Inside a drone's battery, a power socket must be held behind the end lid yet float 0.5 mm sideways and up and down, so that it finds its plug. Zero is the socket's axis at the lid's inner face. The socket's body is 15.5 × 8.2 mm and ends 6 mm behind that face; its flange is 22 mm wide, 8.2 mm high and 2 mm thick, and needs 0.2 mm of play before and behind. The 2 mm lid has a 16.5 × 9.2 mm opening and two 2.5 mm holes at ±14.5 mm. Room behind the lid is 9 mm deep, 48 mm wide, and reaches 5.4 mm below the axis. Plugging in pushes the socket inward with an assumed 50 N, next to live battery leads. One per battery, 100 a year.

Live leads pass close by, so the keeper must insulate. It is small and stepped inside, and 100 a year is no case for a mould. PA12 powder printing suits it, left unpainted.

It is a saddle, 35 mm wide and 7 mm deep, that slides over the socket from behind. The underside stays open, because the lid's own opening limits the socket there. The bridge over the top is 2.2 mm thick.

Next to the lid, a slot 23 mm wide and 2.4 mm deep takes the flange with its play. Behind it the passage narrows to 16.5 mm. The two shoulders so formed stop the socket when the plug goes in: 50 N over about 45 mm² is 1.1 MPa.

Pilot holes of 1.7 mm, 6 mm deep, take self-tapping screws through the lid. About 2 mm of wall remains between each hole and the flange's slot.

CAD program (CadQuery, mm):

```python
"""Socket keeper. Straddles the socket behind its flange. Its origin is on the socket's axis, at the inside of the lid."""

import cadquery as cq

TAP_PILOT = 1.7
PLUG_W = 15.5
PLUG_H = 8.2
SOCKET_FLANGE = (22, 2)
SOCKET_FLOAT = 0.5
SOCKET_PLAY = 0.2
KEEPER, KEEPER_SCREW = (7, 35, 11.4), 14.5

SOCKET_HOLE = (PLUG_W + 2 * SOCKET_FLOAT, PLUG_H + 2 * SOCKET_FLOAT)

(deep, wide, high), (flange, thick), half = KEEPER, SOCKET_FLANGE, SOCKET_HOLE[1] / 2
keeper = (
    cq.Workplane("YZ")
    .moveTo(0, high / 2 - half)
    .rect(wide, high)
    .extrude(-deep)
    .moveTo(0, 0)
    .rect(*SOCKET_HOLE)
    .cutBlind(-deep)
    .moveTo(0, 0)
    .rect(flange + 2 * SOCKET_FLOAT, 2 * half)
    .cutBlind(-(thick + 2 * SOCKET_PLAY))
    .pushPoints([(KEEPER_SCREW, 0), (-KEEPER_SCREW, 0)])
    .circle(TAP_PILOT / 2)
    .cutBlind(-(deep - 1))
)

result = keeper
```
